The lower half of a magnetometer logger's case, which rides on the sensor tube. Heights are from the tube's axis, y along it from the case's middle.

- Tube: 22 mm outside, 20 inside, with a 9.5 mm hole in its top at y = 82. Two 2.5 mm sensor cables come up there.
- Two saddles grip the tube from below at y = ±98, with 2.9 mm tapping screws at x = ±17.5.
- Circuit board: 90 by 140 mm, underside at 19 mm, screws at (±39, ±64).
- Lid: meets the base at 33.5 mm, screwed from below at (±53, ±92). Over that length two cases may differ by 0.7 mm. The lid has a socket 6.5 mm wide and 2 mm deep over each screw, for a pilot on the base: round at y = -92, and 7.3 mm long at y = 92.
- End panel, 74 by 29 by 1.5 mm, upright at y = -111, half in the lid.
- Nothing magnetic. Dust. 60 a year.

Nylon powder suits a non-magnetic shell of this shape at 60 a year, with no tool to pay for. The base is 128 by 230 mm, with walls of 2 mm.

Underneath, two blocks 14 mm wide are hollowed to the tube's 22 mm and take the saddles' screws. A hollow spigot, 9.1 mm across, drops into the tube's hole. It stops the case from turning on the tube, and its 6.5 mm bore keeps the cables off the metal edge.

Four pillars hold the board 7 mm above the case's underside. A groove at one end takes the lower half of the panel.

The lid's screws pass up through 9.5 mm bosses, each topped by a 6 mm pilot. At the panel's end the screw holes are round, so the lid lines up there. At the far end they are slots, 0.8 mm longer than wide, which take up the scatter between two prints.

Silicone keeps the dust out. Base and lid only butt on their 2 mm walls, with 184 mm between screws along each side, and the panel has 0.45 mm of play in its groove; dry, both would let dust in. Dust also gets past the spigot, which has 0.2 mm of room all round in the tube's hole, and would go up an open bore. So once the cables are plugged in, silicone fills the spigot's bore round them, and before the lid is screwed down, a 2 mm bead goes along the seam and into the panel's groove, in base and lid alike. It is a neutral-cure silicone, which gives off no acid to corrode the board. To open the case, a thin knife cuts the silicone along the seam and between lid and panel, and both joints get a new bead when the lid goes back.

CAD program (build123d, mm):

```python
"""Logger base."""

import math
from build123d import *

CLEAR_M3 = 3.4
PILOT = 2.3
SENSOR_TUBE_D = 22
LOGGER_HALF, LOGGER_Z, LOGGER_WALL = (64, 115), (12, 55), 2
LOGGER_BEVEL = 17
SEAM = sum(LOGGER_Z) / 2
CASE_SCREWS = [(x, y) for x in (-53, 53) for y in (-92, 92)]
CASE_BOSS, CASE_PILOT, CASE_SLOT = 9.5, 6, 0.8  # the pilots at the panel's end set the lid; the far ones and their screws lie in slots, so much longer than wide
SADDLE_Y, SADDLE_SCREW_X, SADDLE_WIDTH = 98, 17.5, 14
KIT_CABLE_Y, KIT_CABLE_HOLE = 82, 9.5
LOGGER_BOARD_Z = 19
LOGGER_BOARD_SCREWS = [(x, y) for x in (-39, 39) for y in (-64, 64)]
PANEL, PANEL_Y = (74, 29, 1.5), -111.3
X, Y, Z = Vector(1, 0, 0), Vector(0, 1, 0), Vector(0, 0, 1)
CUT = Mode.SUBTRACT


def outline(points):
    """A face through the corners (x, y) or (x, y, radius)."""
    corners, edges = [], []
    for before, here, after in zip(points[-1:] + points[:-1], points, points[1:] + points[:1]):
        p = Vector(*here[:2])
        a, b = (Vector(*before[:2]) - p).normalized(), (Vector(*after[:2]) - p).normalized()
        if len(here) > 2 and here[2]:
            half = math.radians(a.get_angle(b)) / 2
            leg = here[2] / math.tan(half)
            corners.append((p + a * leg, p + (a + b).normalized() * here[2] * (1 / math.sin(half) - 1), p + b * leg))
        else:
            corners.append((p, None, p))
    for (start, middle, end), following in zip(corners, corners[1:] + corners[:1]):
        if middle is not None:
            edges.append(Edge.make_three_point_arc(start, middle, end))
        if (following[0] - end).length > 1e-6:
            edges.append(Edge.make_line(end, following[0]))
    return Face(Wire(edges))


def oblong(x, y, radius=0):
    return [(x[0], y[0], radius), (x[1], y[0], radius), (x[1], y[1], radius), (x[0], y[1], radius)]


def both(half):
    return -half, half


def pad(points, z, mode=Mode.ADD, at=Location()):
    """An outline in x and y, extruded from z[0] to z[1]."""
    extrude(at * Plane.XY.offset(z[0]).location * outline(points), z[1] - z[0], dir=Plane(at).z_dir, mode=mode)


def flank(points, y, mode=Mode.ADD, at=Location()):
    """An outline in x and z, extruded from y[0] to y[1]."""
    extrude(at * Plane.XZ.offset(-y[0]).location * outline(points), y[1] - y[0], dir=Plane(at).y_dir, mode=mode)


def front(points, x, mode=Mode.ADD):
    """An outline in y and z, extruded from x[0] to x[1]."""
    extrude(Plane.YZ.offset(x[0]) * outline(points), x[1] - x[0], dir=X, mode=mode)


def block(x, y, z, radius=0, mode=Mode.ADD, at=Location()):
    pad(oblong(x, y, radius), z, mode, at)


def boss(start, way, d, length, mode=Mode.ADD, at=Location()):
    add(at * Solid.make_cylinder(d / 2, length, Plane(start, z_dir=way)), mode=mode)


def drill(start, way, d, depth, at=Location()):
    boss(start, way, d, depth, CUT, at)


def drill_all(places, d, z):
    add([Solid.make_cylinder(d / 2, z[1] - z[0], Plane((x, y, z[0]))) for x, y in places], mode=CUT)


def logger_body(inset):
    (wide, long), (low, high) = LOGGER_HALF, LOGGER_Z
    wide, long, low, high = wide - inset, long - inset, low + inset, high - inset
    cut = 11 - 0.6 * inset
    with BuildPart() as body:
        pad([(x * a, y * b, 3) for a, b, way in ((1, 1, 1), (-1, 1, -1), (-1, -1, 1), (1, -1, -1)) for x, y in ((wide + 1, long - cut - 1), (wide - cut, long))[::way]], (low, high))
        flank([(1.5 - wide, low, 6 - inset), (wide - 1.5, low, 6 - inset), (wide, SEAM), (wide - 1.5, high, 8 - inset), (1.5 - wide, high, 8 - inset), (-wide, SEAM)], both(long), Mode.INTERSECT)
        front([(-long - 1, low), (long + 1, low), (long + 1, high - 3), (long - LOGGER_BEVEL, high), (LOGGER_BEVEL - long, high), (-long - 1, high - 3)], both(wide + 1), Mode.INTERSECT)
    return body.part


def logger_shell(z):
    """What both shells share: the wall, and the window and groove for the end panel."""
    wide, high, thick = PANEL
    add(logger_body(0))
    add(logger_body(LOGGER_WALL), mode=CUT)
    block(both(wide / 2 + 2), (1 - LOGGER_HALF[1], PANEL_Y + 1.7), (LOGGER_Z[0] + 1, LOGGER_Z[1] - 3.5))
    block(both(wide / 2 + 0.4), (PANEL_Y - thick - 0.2, PANEL_Y + 0.25), (SEAM - high / 2 - 0.25, SEAM + high / 2 + 0.25), mode=CUT)
    flank(oblong(both(wide / 2 - 3), (SEAM - high / 2 + 3, SEAM + high / 2 - 3), 3), (-LOGGER_HALF[1], PANEL_Y + 2), CUT)
    block(both(100), both(150), z, mode=Mode.INTERSECT)


CASE_SCREW_SEAT = SEAM - 3


def case_seats(d, z, mode=CUT):
    """One at each case screw: round at the panel's end, and drawn out along the case at the far end."""
    for x, y in CASE_SCREWS:
        if y < 0:
            boss((x, y, z[0]), Z, d, z[1] - z[0], mode)
        else:
            block(both(d / 2), both((d + CASE_SLOT) / 2), z, d / 2, mode, Pos(x, y))


low = LOGGER_Z[0]
with BuildPart() as base:
    logger_shell((low, SEAM))  # silicone seals its seam and the panel's groove
    case_seats(CASE_BOSS, (low + 1, SEAM), Mode.ADD)
    for x, y in CASE_SCREWS:
        boss((x, y, SEAM), Z, CASE_PILOT, 1.5)  # pilots the lid
    case_seats(6.2, (low, CASE_SCREW_SEAT))
    case_seats(CLEAR_M3, (low, SEAM + 2))
    for x, y in LOGGER_BOARD_SCREWS:
        boss((x, y, low + 1), Z, 6, LOGGER_BOARD_Z - low - 1)
    drill_all(LOGGER_BOARD_SCREWS, 1.7, (low + 1.2, LOGGER_BOARD_Z))
    for y in both(SADDLE_Y):
        flank([(-22.5, 0.5, 1), (22.5, 0.5, 1), (24, low + 1), (-24, low + 1)], (y - SADDLE_WIDTH / 2, y + SADDLE_WIDTH / 2))
        drill_all([(x, y) for x in both(SADDLE_SCREW_X)], PILOT, (0, 11))
    drill((0, -LOGGER_HALF[1], 0), Y, SENSOR_TUBE_D, 2 * LOGGER_HALF[1])
    boss((0, KIT_CABLE_Y, low), -Z, KIT_CABLE_HOLE - 0.4, 4)  # a hollow spigot clocks the logger on the tube, and shields the cables
    drill((0, KIT_CABLE_Y, low - 4), Z, KIT_CABLE_HOLE - 3, 4 + LOGGER_WALL)  # filled with silicone round the cables

result = base.part
```
